- Carries a 5 g camera board between two tilting arms.
- Datum: the lens axis; x to the right seen from the front, y up.
- Camera: a 30 x 25 mm board, 8 mm in front on M2 standoffs. Fixing points are at x = ±12.5, y = ±11.6, and three are enough. Its socket is behind it at x = 7, y = 11, 9.9 mm wide, and the plug is pushed in from the rear.
- Arms: 3 mm thick, inner faces at x = -29.7 and 20.3. Each has slots for 3 mm wide tabs at y = ±5.5, the lower one 4.4 mm long, and an M3 x 8 screw at y = 0, which meets a standard nut.
- A pull on the 2.2 mm cable must stop at this plate, at a 1.8 x 0.8 mm tie.
- A 10 N sideways knock brings 295 N mm to an arm joint, in the plane of the plate.
- 3,000 a year, indoors, repairable.

The plug decides the top edge. I cut a notch 12 mm wide and 6.5 mm deep there, so the plug can be reached from behind. It takes the place of the top right fixing, which is why three standoffs hold the board.

The pad is 30 x 28 mm, just enough to surround the screw holes. From it, a strip 14 mm high runs out to both arms. Each end has two tabs, 3.6 mm long so that they pass right through the arm, and a T-slot for the M3 nut.

In its own plane the strip is weakest at the nut pocket. The T-slot is open at the arm, so the two legs beside the pocket, each 3.65 mm wide, bend on their own. On the lower side the arm bears on the strip's end only up to 3.3 mm from the screw, where its 4.4 mm slot begins, so 295 N mm pulls the nut with 89 N: 45 N on each leg, 3 mm off its middle. A leg has 3 x 3.65² / 6 = 6.7 mm³ and 11 mm², which gives 135 / 6.7 + 45 / 11 = 24 MPa. Acrylic breaks at about 70 MPa, so laser-cut 3 mm sheet holds the knock, with room for the peak at the pocket's 0.5 mm roots.

A 2.3 mm hole, 3.4 mm below the notch, lets a tie grip the cable right beside its plug.

CAD program (FreeCAD, mm):

```python
"""Camera plate. Its origin lies on the optical axis."""

import math
import FreeCAD as App
import Part
from FreeCAD import Vector

SHEET = 3
CUT_PLAY = 0.3              # of a tab, hub, barrel or screw in what is cut for it
LEAD_IN = 0.3
INSIDE_R = 0.4
M2_CUT = 2 + CUT_PLAY
M3_CUT = 3 + CUT_PLAY
T_SLOT_DEPTH = 6
NUT_SEAT = 2.4              # from the plate's edge to its nut
NUT_POCKET = (5.7, 2.7)     # takes an M3 nut, ISO 4032
NUT_RELIEF_R = 0.5          # at the roots of the shoulders that the nut pulls on
EAR_PITCH = 28.2
SIDE_L = 35
SPAN = 50                   # between the arms
WING_H = 14
WING_TAB = 3
WING_TAB_L = 3.6
PAD = (30, 28)
PAD_X = 29.7                # its middle, from the left arm's inner face
NOTCH_X = 0.8               # left edge of the notch that the camera's plug passes
NOTCH_W = 12
NOTCH_DEPTH = 6.5
NOTCH_R = 1
NOTCH_FLOOR = PAD[1] / 2 - NOTCH_DEPTH
TIE_INSET = (SIDE_L - EAR_PITCH) / 2        # from the notch's floor to the hole's centre, as on a side plate SIDE_L long with holes EAR_PITCH apart
CRADLE_TIE_X = 10.5         # under the notch
BOARD_GRID = (25, 23.2)
CAMERA_SCREWS = [(sx * BOARD_GRID[0] / 2, sy * BOARD_GRID[1] / 2) for sx, sy in ((-1, 1), (-1, -1), (1, -1))]


def t_slot():
    """Channel and nut pocket for an M3 screw that enters the edge at the origin, along +y."""
    c = M3_CUT / 2
    p = NUT_POCKET[0] / 2
    relief_mid = NUT_SEAT + NUT_RELIEF_R
    relief_end = NUT_SEAT + 2 * NUT_RELIEF_R
    pocket_end = NUT_SEAT + NUT_POCKET[1]
    mouth = Part.makePolygon([Vector(x, y, 0) for x, y in (
        (-p, NUT_SEAT), (-c, NUT_SEAT), (-c, 0), (c, 0), (c, NUT_SEAT), (p, NUT_SEAT))])
    right = Part.Arc(Vector(p, NUT_SEAT, 0), Vector(p + NUT_RELIEF_R, relief_mid, 0), Vector(p, relief_end, 0)).toShape()
    back = Part.makePolygon([Vector(x, y, 0) for x, y in (
        (p, relief_end), (p, pocket_end), (c, pocket_end), (c, T_SLOT_DEPTH),
        (-c, T_SLOT_DEPTH), (-c, pocket_end), (-p, pocket_end), (-p, relief_end))])
    left = Part.Arc(Vector(-p, relief_end, 0), Vector(-p - NUT_RELIEF_R, relief_mid, 0), Vector(-p, NUT_SEAT, 0)).toShape()
    wire = Part.Wire(mouth.Edges + [right] + back.Edges + [left])
    return Part.Face(wire).extrude(Vector(0, 0, SHEET))


def tabs(edge, width, length):
    """Two tabs, flush with the ends of an edge on the x axis, that point to -y."""
    pair = []
    for x in (-edge / 2, edge / 2 - width):
        outline = Part.makePolygon([
            Vector(x, 0, 0),
            Vector(x, LEAD_IN - length, 0),
            Vector(x + LEAD_IN, -length, 0),
            Vector(x + width - LEAD_IN, -length, 0),
            Vector(x + width, LEAD_IN - length, 0),
            Vector(x + width, 0, 0),
            Vector(x, 0, 0),
        ])
        pair.append(Part.Face(outline).extrude(Vector(0, 0, SHEET)))
    return Part.makeCompound(pair)


plate = Part.makeBox(PAD[0], PAD[1], SHEET, Vector(-PAD[0] / 2, -PAD[1] / 2, 0))

notch = Part.makeBox(NOTCH_W, 2 * NOTCH_DEPTH, SHEET, Vector(NOTCH_X, NOTCH_FLOOR, 0))
notch = notch.makeFillet(NOTCH_R, [e for e in notch.Edges if e.BoundBox.ZLength > SHEET / 2])
plate = plate.cut(notch)

wing = Part.makeBox(SPAN, WING_H, SHEET, Vector(-PAD_X, -WING_H / 2, 0))
plate = plate.fuse(wing).removeSplitter()
plate = plate.makeFillet(INSIDE_R, [
    e for e in plate.Edges
    if e.BoundBox.ZLength > SHEET / 2
    and math.isclose(abs(e.CenterOfMass.y), WING_H / 2, abs_tol=1e-4)
    and abs(e.CenterOfMass.x) < PAD[0] / 2 + 1
])

for x, turn in ((-PAD_X, -90), (SPAN - PAD_X, 90)):
    end = App.Placement(Vector(x, 0, 0), App.Rotation(Vector(0, 0, 1), turn)).toMatrix()
    plate = plate.fuse(tabs(WING_H, WING_TAB, WING_TAB_L).transformed(end)).removeSplitter()
    plate = plate.cut(t_slot().transformed(end))

for x, y in CAMERA_SCREWS + [(CRADLE_TIE_X, NOTCH_FLOOR - TIE_INSET)]:
    plate = plate.cut(Part.makeCylinder(M2_CUT / 2, SHEET, Vector(x, y, 0)))

result = plate.removeSplitter()
Part.show(result)
```
